We need the fixed side of a labyrinth seal at a robot's elbow. Its partner is a rubber boot that turns ±160° with the forearm. The seal lengthens the path from a 10 kV line to the joint's metal and will be packed with grease.

Datum is the housing's machined front rim, 111 to 121 mm across; distances run outward from it. A fixed plastic cover, closed round the ring afterwards in two halves, has a bore of 125 mm and ends at 6.6 mm. The boot has a band 97.6 mm across, a fin 120.2 mm across from 2.4 to 4.2 mm, and a flange whose underside is at 7.2 mm. Under the flange's edge, from 125.8 mm across outward, a soft lip hangs down to 6.2 mm and presses on the cover's end.

Boot and ring must not rub hard if the joint runs slightly out of true. The boot is in place first, so the ring has to go in from the side, in two equal halves. Design one half. Each robot takes four, so plan for 400 a year. Outdoor use, −10 to 45 °C.

The turning fin has to be enclosed on three sides, which makes this a channel open toward the axis. As a half ring it slides over the fin from the side, and pushes the boot's soft lip up by 0.4 mm on the way.

I chose pressed EPDM. It insulates, and if the fin does touch, rubber meets greased rubber and nothing is cut. The grease must be an insulating silicone grease: mineral grease swells EPDM and would close the gaps. The walls are 1.8 mm thick. The groove is 3 mm wide with its floor at 121.4 mm, so the fin has 0.6 mm on both faces and at its tip. The bore of 98.8 mm leaves the same gap round the boot's band.

The lower wall is bonded to the housing's rim and reaches about 6 mm further in, to cover the metal edge. The two halves are also bonded to each other at both ends, since an open joint there would lead through the ring straight to the rim's metal. The outside is 124.9 mm, a bond line short of the cover's bore. At 6.6 mm high the ring ends flush with the cover, 0.6 mm under the boot's flange.

The model, in CadQuery:

```python
"""Elbow mouth ring. Half of the EPDM channel on a housing's rim, bonded into its cover's mouth.
z is measured from the axis of the housing's collar; the rim, from which the brief measures, lies at z = 63."""

import cadquery as cq

GLUE = 0.1

hub_outside = 94
FIN = 1.8
FIN_GAP = 0.6

barrel = 121  # housing: outside
front = 63
fins = [front + k * (FIN + FIN_GAP) for k in range(4)]  # the mouth ring's and the boot's in turn
COVER_GAP = 2  # to faces that stay as cast, which stray by up to 1.5 under 0.13 of coat

tip, rim, (first, _, second, _) = hub_outside / 2 + FIN + FIN_GAP, barrel / 2 + COVER_GAP, fins
r, floor = rim - GLUE / 2, rim - FIN

result = (
    cq.Workplane("XZ")
    .polyline([
        (tip, first), (r, first), (r, second + FIN), (tip, second + FIN),
        (tip, second), (floor, second), (floor, first + FIN), (tip, first + FIN),
    ])
    .close()
    .revolve(180, (0, 0), (0, 1))
)
```
